- Closes one side of the open band round a patient table's lifting column, between a sheet-metal cap above and a shroud below.
- Heights from the floor with the lift at its zero: the shroud's upper edge is at 487 mm, the cap's lower edge at 724 mm. Both are 2 mm sheet and rise and fall together, 200 mm down and 100 mm up from there. The cap is screwed to the column; the shroud hangs on this skin alone, 4.4 kg a side with its safety edge.
- Outline of both: 768 x 530 mm, corner radius 110 mm, except that the cap's foot end is square.
- A fixed shroud stands inside, 15 mm within that outline, up to 385 mm. Screw heads stand 2.75 mm out of its ends, and leads up to 5 mm thick run up between it and this skin.
- Cap and shroud are split along the table's centre line; each side must come off sideways at any height.
- Fluids, disinfectant, knocks from shoes and trolleys.
- 300 a year, two for each table.

Cap and shroud move together, so this skin never has to stretch. It needs to carry the shroud, to shed knocks and fluids and to come away with its side of the cover.

Rotational moulding forms a large, hollow PVC skin of about 3 mm in a simple tool. Both halves come from one moulding and are cut apart. Each is symmetrical end to end, so either fits either side.

Nine horizontal folds stiffen the wall. They widen from 10 mm pitch at the bottom to 50 mm at the top, and are at most about 7 mm deep. At the lowest position, about 6.5 mm remains to the fixed shroud, and 4.6 mm to its screw heads. The thickest lead has only 1.5 mm to spare. Collars reach 32 mm inside the sheets above and below, with 0.1 mm for adhesive. It holds over about 26 mm of height below, but only 13 mm above, where the skin first slopes out to the cap. The shroud's 43 N load the upper bond by 0.003 MPa, and the wall by less than 0.2 MPa where the folds bend it; soft PVC bears about 10 MPa.

There is a price for the symmetry. At the cap's square foot end the collar stays round, so those two corners are open from below.

The part in CadQuery (millimetres):

```python
"""Bellows."""

import cadquery as cq

WALL = 3
SEAM = 0.5  # gap at a trimmed rim
PEDESTAL, SHEET = (384, 265, 110), 2  # half length, half width, corner
FOLDS, FOLD_DEPTH, COLLAR = (487, 497, 507, 521, 541, 567, 596, 633, 674, 724), 8, 20
BELLOWS_LIP = (6, 14)  # how far in from the outline its lips reach: below, where it passes the fixed shroud, and above
UP = (0, 0, 1)
NEAR = (0, -1, 0)
LEFT = (-1, 0, 0)
RIGHT = (1, 0, 0)


def bellows_section():
    """The folds' profile runs round the pedestal; r is measured from the centres of its corners."""
    corner = PEDESTAL[2]
    collar, low, high = corner - SHEET - 0.1, FOLDS[0] - COLLAR - 12, FOLDS[-1] + COLLAR + 12
    folds = [
        point
        for z0, z1 in zip(FOLDS, FOLDS[1:])
        for point in (
            (min(collar, corner - min(FOLD_DEPTH, (z1 - z0) / 5)), z0),
            (corner, (z0 + z1) / 2),
        )
    ]
    points = [
        (0, low),
        (collar, low),
        (collar, FOLDS[0] + 1),
        *folds[1:],
        (corner - FOLD_DEPTH, FOLDS[-1] - 3),
        (collar, FOLDS[-1] + 12),
        (collar, high),
        (0, high),
    ]
    return (
        cq.Sketch()
        .polygon([*points, points[0]])
        .vertices()
        .fillet(5.5)
        .reset()
        .wires()
        .offset(-WALL, mode="s")
        .reset()
        # open the middle, up to the upper lip and then the lower one
        .push([(0, (low + high) / 2)])
        .rect(2 * (corner - BELLOWS_LIP[1]), high - low + 2, mode="s")
        .reset()
        .push([(0, low)])
        .rect(2 * (corner - BELLOWS_LIP[0]), 2 * (FOLDS[0] - 20 - low), mode="s")
        .reset()
    )


def make_bellows():
    """The near half. With its cap and its shroud it makes one side of the moving cover, which comes off sideways at any height."""
    length, width, corner = PEDESTAL
    x, y = length - corner, width - corner
    section = bellows_section()
    side_plane = cq.Plane(origin=(x, -y, 0), xDir=RIGHT, normal=NEAR)
    front_plane = cq.Plane(origin=(x, -y, 0), xDir=NEAR, normal=LEFT)

    side = cq.Workplane(side_plane).placeSketch(section).extrude(-(y - SEAM))
    bend = cq.Workplane(side_plane).placeSketch(section).revolve(90, (0, 0, 0), (0, -1, 0))
    front = cq.Workplane(front_plane).placeSketch(section).extrude(2 * x)

    end = side.union(bend)
    return front.union(end).union(end.mirror("YZ"))


result = make_bellows()
```
